- Covers the opening through which a stepper motor goes into a robot's hollow beam.
- Datum: the motor's axis, seen on the beam's flat rear wall.
- Opening: from 44 on one side to 31 on the other, and 31 up and down.
- M3 threads in the 3 mm wall: at 50.5 and 37.5 on those same sides, 24 up and down.
- A column stands 60 away on the short side; the wall ends 47 above and below.
- The motor's end is 25 inside and warms the beam, so air must pass.
- Fingers must stay out. Hands brush past it.
- 200 a year, painted to match the other covers.

This is a plain lid, 101 x 72 mm, cut by laser from 1.52 mm DC01 steel. It laps the opening by 13 mm at the two ends, where the screws are, and by 5 mm above and below, where it only has to hide the edge.

Six slots, 44 x 4 mm, lie centred behind the motor rather than in the middle of the plate. Together they open about 1,000 mm². At 4 mm they let warm air out and keep fingers away, and the 9 mm pitch leaves 5 mm bars between them. The plate is tumbled before powder coating, because paint thins on a sharp edge. With no bend it needs only the one cut.

The model, in OpenSCAD:

```openscad
// Motor hatch.

$fn = 96;

CLEAR_3 = 3.4;  // ISO 273 medium
GAUGE_16 = 1.52;
// from the motor's axis
HATCH_FROM = -44;
HATCH_TO = 31;
HATCH_H = 62;
HATCH_RIM = 13;
HATCH_SCREWS = 24;
SLOTS = 6;
SLOT_PITCH = 9;
SLOT_L = 44;
SLOT_W = 4;
eps = 0.01;

module panel(x0, x1, y0, y1, r) {
    translate([x0 + r, y0 + r])
        offset(r = r)
            square([x1 - x0 - 2 * r, y1 - y0 - 2 * r]);
}

module discs(points, d) {
    for (p = points)
        translate(p)
            circle(d = d);
}

module slot(length, width) {
    hull()
        for (side = [-1, 1])
            translate([0, side * (length - width) / 2])
                circle(d = width);
}

HATCH_HOLES = [
    for (x = [HATCH_FROM - HATCH_RIM / 2, HATCH_TO + HATCH_RIM / 2], y = [-HATCH_SCREWS, HATCH_SCREWS]) [x, y]
];

module motor_hatch() {
    translate([0, 0, -GAUGE_16])
        linear_extrude(height = GAUGE_16)
            difference() {
                panel(HATCH_FROM - HATCH_RIM, HATCH_TO + HATCH_RIM, -HATCH_H / 2 - 5, HATCH_H / 2 + 5, r = 4);
                discs(HATCH_HOLES, CLEAR_3);
                for (k = [0 : SLOTS - 1])
                    translate([(k - (SLOTS - 1) / 2) * SLOT_PITCH, 0])
                        slot(SLOT_L, SLOT_W);
            }
}

motor_hatch();
```
